- Sits on a small gearmotor and turns the arm that winds a robot's tether.
- Datum: the motor's axis, with z = 0 at the underside of the housing.
- Motor shaft: 4 mm, coming down to z 3, with a flat 1.5 from the axis from z 15 to its end.
- Mating gear: aluminium, module 1, 30 teeth, 20°. Its axis is 30 mm away and its teeth lie at z 9 to 13.5.
- Room: the housing's floor ends at z 2. Ribs hang down to z 14, starting 15 mm to either side of the axis.
- Torque 0.18 N m rated, 0.36 peak, at 167 rpm both ways.
- Splashes, no regular greasing.
- 6 a year.

The centre distance of 30 mm and the mate's 30 teeth leave no choice of ratio: this gear has 30 teeth of module 1 as well. What remains is the material, the hold on the shaft and a tight height.

Acetal runs dry against aluminium. At peak torque the tooth force is 0.36 / 0.015 = 24 N. On teeth 4.5 mm wide that is 24 / (4.5 x 1 x 0.36) = 15 MPa, which acetal bears.

The toothed rim reaches radius 16, under the ribs, so it ends at z 13.5 and leaves 0.5 mm. Below it a hub, 18 mm across, goes down to z 3 and stays 1 mm off the floor. An M3 set screw in the hub at z 6 bears on the shaft's flat. Blank and hub are turned in one piece, then the teeth are hobbed.

The part in FreeCAD (millimetres):

```python
"""Rewind gear."""

import math
import FreeCAD as App
import Part
from FreeCAD import Vector

BACKLASH = 0.12
TOWER_Z = 14
FLYER_TEETH = 30
X = Vector(1, 0, 0)
Z = Vector(0, 0, 1)


def polar(r, angle):
    return r * math.cos(math.radians(angle)), r * math.sin(math.radians(angle))


def spun(points):
    """A half section (r, z), turned about z."""
    corners = [Vector(0, r, z) for r, z in points]
    face = Part.Face(Part.makePolygon(corners + corners[:1]))
    return face.revolve(Vector(0, 0, 0), Z, 360)


def hob(blank, module, teeth, z0, z1):
    """Involute teeth of 20 degrees in a turned blank, one of them on +x."""
    pitch, alpha = module * teeth / 2, math.radians(20)
    base, root, tip = pitch * math.cos(alpha), pitch - 1.25 * module, pitch + module + 0.05
    start = max(base, root)

    def involute(r):
        a = math.acos(min(1, base / r))
        return math.tan(a) - a

    def half(r):
        return math.degrees((math.pi * module / 2 - BACKLASH) / (2 * pitch) + involute(pitch) - involute(r))

    def at(r, side):
        return Vector(*polar(r, half(r) if side < 0 else 360 / teeth - half(r)), z0)

    def flank(side):
        return Part.Arc(at(start, side), at((start + pitch + module / 2) / 2, side), at(tip, side)).toShape()

    crown = Vector(*polar(tip + 0.3, 180 / teeth), z0)
    edges = [flank(-1), Part.Arc(at(tip, -1), crown, at(tip, 1)).toShape(), flank(1)]
    if start > root:
        edges += [Part.makeLine(at(start, 1), at(root, 1))]
    edges += [Part.makeLine(at(root, 1), at(root, -1))]
    if start > root:
        edges += [Part.makeLine(at(root, -1), at(start, -1))]
    gap = Part.Face(Part.Wire(edges)).extrude(Z * (z1 - z0))
    return blank.cut([gap.rotated(Vector(0, 0, 0), Z, k * 360 / teeth) for k in range(teeth)])


FLYER_HUB, FLYER_SET = 9, 6
bore = 4

tip, top = FLYER_TEETH / 2 + 1, TOWER_Z
inner, chamfer = bore / 2 + 0.02, 0.3
gear = spun([
    (inner + chamfer, 3),
    (FLYER_HUB - chamfer, 3),
    (FLYER_HUB, 3 + chamfer),
    (FLYER_HUB, 9),
    (tip, 9),
    (tip, top - 0.5),
    (6.3, top - 0.5),
    (6.3, top),
    (inner + chamfer, top),
    (inner, top - chamfer),
    (inner, 3 + chamfer),
])
gear = hob(gear, 1, FLYER_TEETH, 9, top - 0.5)

# M3 set screw, from the bore out through the hub
gear = gear.cut(Part.makeCylinder(3 / 2, FLYER_HUB + 1, Vector(0, 0, FLYER_SET), X))

result = gear
Part.show(result)
```
